At the front of a robot the deck overhangs its frame, and two brackets, left and right, tie it to upright posts. The datum is the line where a post's front face meets the deck's underside, at the fixing screw. The post has an M4 thread 15 mm below that line, and the deck an M4 thread 15 mm ahead of it. The bracket passes through a notch in a cover that reaches 24.5 mm toward the robot's middle, 13 mm outward and 28.5 mm down; the other side is its mirror image. Someone leaning on the deck's front edge can put 1,100 N there before the empty robot starts to tip, so allow 550 N for each bracket. Indoor use, 600 a year.

A plain angle fits the corner under the deck. It is 3 mm S235, laser cut, folded, tumbled and powder coated, with two legs 28 mm long and 32 mm wide.

The worst section is the upright leg at its screw hole. If the whole 550 N acts at the deck's screw, 13.5 mm from the middle of that leg, it bends 27.5 x 3 mm of steel at 550 × 13.5 / 41 = 180 MPa. S235 yields at 235 MPa, so it holds, though with little to spare.

The notch reaches further toward the middle than outward, so the holes are off centre: 24 mm of width on one side and 8 mm on the other. Both legs have the same length and the same 4.5 mm hole, 15 mm from the corner. Swapping the legs makes the mirror image, so one piece serves left and right.

The model, in build123d:

```python
"""Deck bracket. Its corner runs along x through the origin; both legs are alike, so one piece serves both sides."""

import math
from build123d import *

WAIST_SCREW_X = 161
BRACKET_SCREW_Z = 260
BRACKET_X, BRACKET_LEG, BRACKET_T = (137, 169), 28, 3
DECK_Z = 275
CUT = Mode.SUBTRACT
CLEAR = {3: 3.4, 4: 4.5, 5: 5.5, 6: 6.6, 8: 9}  # clearance holes, ISO 273 medium


def rod(d, z0, z1, mode=Mode.ADD, at=((0, 0),)):
    """Upright cylinders of the open part."""
    with Locations(*[(x, y, (z0 + z1) / 2) for x, y in at]):
        Cylinder(d / 2, abs(z1 - z0), mode=mode)


def outline(*points, mode=Mode.ADD):
    """A polygon of the open sketch, its corners in either order."""
    area = sum(a[0] * b[1] - b[0] * a[1] for a, b in zip(points, points[1:] + points[:1]))
    Polygon(*(points if area > 0 else points[::-1]), align=None, mode=mode)


def corners_at(sketch, points):
    return [v for v in sketch.vertices() if any(math.dist((v.X, v.Y), p) < 0.01 for p in points)]


def bent(points, t, radii=None):
    """Section of bent sheet: one face runs through the points, the metal lies to its right. The inside radii are t unless given."""
    ways = [(Vector(b) - Vector(a)).normalized() for a, b in zip(points, points[1:])]
    right = [Vector(w.Y, -w.X) for w in ways]
    shifts = [right[0], *((a + b) / (1 + a.dot(b)) for a, b in zip(right, right[1:])), right[-1]]
    other = [(p[0] + t * s.X, p[1] + t * s.Y) for p, s in zip(points, shifts)]
    with BuildSketch() as section:
        outline(*points, *other[::-1])
        for k in range(1, len(points) - 1):
            inside, outside = (other, points) if ways[k].dot(right[k - 1]) > 0 else (points, other)
            r = radii[k - 1] if radii else t
            fillet(corners_at(section, [inside[k]]), r)
            fillet(corners_at(section, [outside[k]]), r + t)
    return section.sketch


reach = DECK_Z - BRACKET_SCREW_Z
section = bent([(-BRACKET_LEG, 0), (0, 0), (0, -BRACKET_LEG)], BRACKET_T)
with BuildPart() as bracket:
    extrude(Plane.YZ.offset(BRACKET_X[0] - WAIST_SCREW_X) * section, amount=BRACKET_X[1] - BRACKET_X[0], dir=(1, 0, 0))
    rod(CLEAR[4], -BRACKET_T, 0, CUT, [(0, -reach)])
    with BuildSketch(Plane.XZ):
        with Locations((0, -reach)):
            Circle(CLEAR[4] / 2)
    extrude(amount=BRACKET_T, mode=CUT)

result = bracket.part
```
